- A plain roller on a mower's front caster turns on this part at about 64 rpm.
- Datum: the outer face of one fork leg. The other leg's outer face is 46 mm away.
- Both legs are 3.5 mm thick, with 6.1 mm holes in line.
- Roller between them: 38 mm wide, bore 6.3 mm.
- It goes in from one side, must not work its way out, and comes out again to change the roller.
- Load: up to 31 N from the roller.
- Always in wet grass and grit, never oiled.
- Quantity: 40,000 a year.

A 6 mm shank fits both bores. Taken as a point load midway between the legs, 31 N bends it with 31 × 42.5 / 4 = 330 N mm, or about 16 MPa, so strength is no issue. Rust is, hence stainless 304.

At 40,000 a year, heading from wire wastes almost nothing and forms the stop at one end: a head 10 mm across and 2.5 mm thick. At the other end a rolled groove, 5 mm across and 0.75 mm wide, takes a standard clip that can be pulled off for service.

The groove starts 46.4 mm from the head, so the legs aren't pinched. Beyond it the pin runs on for a short shoulder behind the clip and ends in a chamfer that finds the holes.

CAD program (CadQuery, mm):

```python
"""Caster axle."""

import cadquery as cq

AXLE_D = 6
FORK_WALL = 3.5
FORK_GAP = 39

FORK_SIDE = FORK_GAP / 2 + FORK_WALL + 0.2  # to the axle's head and clip
PIN_HEAD, PIN_END = 2.5, 3.4
AXLE = (AXLE_D, 10, 2 * FORK_SIDE, 5, 0.75)


def pin_profile(d, head, groove_at):
    """z runs from under the head to the tip."""
    end = groove_at + PIN_END
    return [
        (0, -PIN_HEAD),
        (head / 2 - 0.5, -PIN_HEAD),
        (head / 2, 0.5 - PIN_HEAD),
        (head / 2, 0),
        (d / 2, 0),
        (d / 2, end - 0.8),
        (d / 2 - 0.5, end),
        (0, end),
    ]


def headed_pin(d, head, groove_at, groove, slot):
    pin = (
        cq.Workplane("XZ")
        .polyline(pin_profile(d, head, groove_at))
        .close()
        .revolve(360, (0, 0, 0), (0, 1, 0))
    )
    ring = (
        cq.Workplane("XY", origin=(0, 0, groove_at))
        .circle(d)
        .circle(groove / 2)
        .extrude(slot)
    )
    return pin.cut(ring)  # for a DIN 6799 clip


result = headed_pin(*AXLE)
```
